Sheets of this kind, 180 to a motor and 180,000 a year, form a 90 mm stack that carries a field alternating at up to 200 Hz. Measured from the axis, the stack surrounds a 33 mm rotor with a 0.5 mm gap, and its rim must stay tight in a 60 JS6 aluminium bore at 120 °C; a 3 mm radial pin with its tip at 28.6 mm stops it turning under 9.5 N m. Each of its 18 slots takes 40 turns of 0.63 mm wire, fed in from the bore, inside 0.25 mm insulating film.

At 180,000 sheets a year a progressive die is the natural tool. Sheet 0.5 mm thick limits eddy currents at 200 Hz. Bore and rim are cut at one station so that they run true, and the rim is ground after bonding.

The rim is 60.1 h5. It starts with at least 0.078 mm of interference, of which an aluminium bore at 120 °C takes 0.068.

Teeth are 3 mm wide with parallel sides, so their iron section stays even. The slots widen outward to a round floor, leaving 4.1 mm of back iron. Inside the film there is about 26 mm² for 12.5 mm² of copper, a fill of 48 %, which hand-fed round wire can reach. The 1.8 mm mouth lets the wire in.

The pin's notch is 3.2 mm wide with its floor at 28.4 mm. It lies behind a tooth, where the back iron is deepest.

The part in FreeCAD (millimetres):

```python
"""Stator lamination."""

import math

import FreeCAD as App
import Part
from FreeCAD import Vector

STATOR_D, STATOR_BORE, SHRINK_FIT = 60, 34, 0.1  # 0.078 to 0.110 within tolerance, of which a housing at 120 C takes 0.068
SHEET = 0.5
SLOTS = 18
SLOT_PITCH = 360 / SLOTS
TOOTH_W, SLOT_MOUTH, SLOT_TOP, SLOT_CENTRE = 3, 1.8, 17.9, 23.4
SLOT_R = SLOT_CENTRE * math.sin(math.radians(SLOT_PITCH / 2)) - TOOTH_W / 2
NOTCH_W, NOTCH_FLOOR = 3.2, 28.4  # runs through the stack, and along the stator pin as the stack goes in


def polar(r, angle):
    return r * math.cos(math.radians(angle)), r * math.sin(math.radians(angle))


def slot_half(x, inset=0):
    """Half the slot's width at x from the axis, between teeth with parallel sides."""
    a = math.radians(SLOT_PITCH / 2)
    return x * math.tan(a) - (TOOTH_W / 2 + inset) / math.cos(a)


def slot_room(inset):
    """A round-bottomed slot about +x from the tooth tips outward, less a lining of that thickness."""
    x, y = polar(SLOT_R - inset, 90 + SLOT_PITCH / 2)
    lip = slot_half(SLOT_TOP, inset)
    start, end = Vector(SLOT_CENTRE + x, y, 0), Vector(SLOT_CENTRE + x, -y, 0)
    sides = Part.makePolygon([start, Vector(SLOT_TOP, lip, 0), Vector(SLOT_TOP, -lip, 0), end])
    bottom = Part.Arc(end, Vector(SLOT_CENTRE + SLOT_R - inset, 0, 0), start).toShape()
    return Part.Face(Part.Wire(sides.Edges + [bottom]))


room = slot_room(0).extrude(Vector(0, 0, SHEET))
mouth_l = 4 * (SLOT_TOP - STATOR_BORE / 2)
mouth = Part.makeBox(mouth_l, SLOT_MOUTH, SHEET, Vector(STATOR_BORE / 2 - mouth_l / 2, -SLOT_MOUTH / 2, 0))
slot = room.fuse(mouth).removeSplitter()

# turned so that the seam of the rim falls in the notch
lamination = Part.makeCylinder((STATOR_D + SHRINK_FIT) / 2, SHEET).rotated(Vector(0, 0, 0), Vector(0, 0, 1), 90)
lamination = lamination.cut(Part.makeCylinder(STATOR_BORE / 2, SHEET))
lamination = lamination.cut([slot.rotated(Vector(0, 0, 0), Vector(0, 0, 1), i * SLOT_PITCH) for i in range(SLOTS)])
# behind a tooth, where the back iron is deepest
lamination = lamination.cut(Part.makeBox(NOTCH_W, NOTCH_W, SHEET, Vector(-NOTCH_W / 2, NOTCH_FLOOR, 0)))

result = lamination.removeSplitter()
Part.show(result)
```
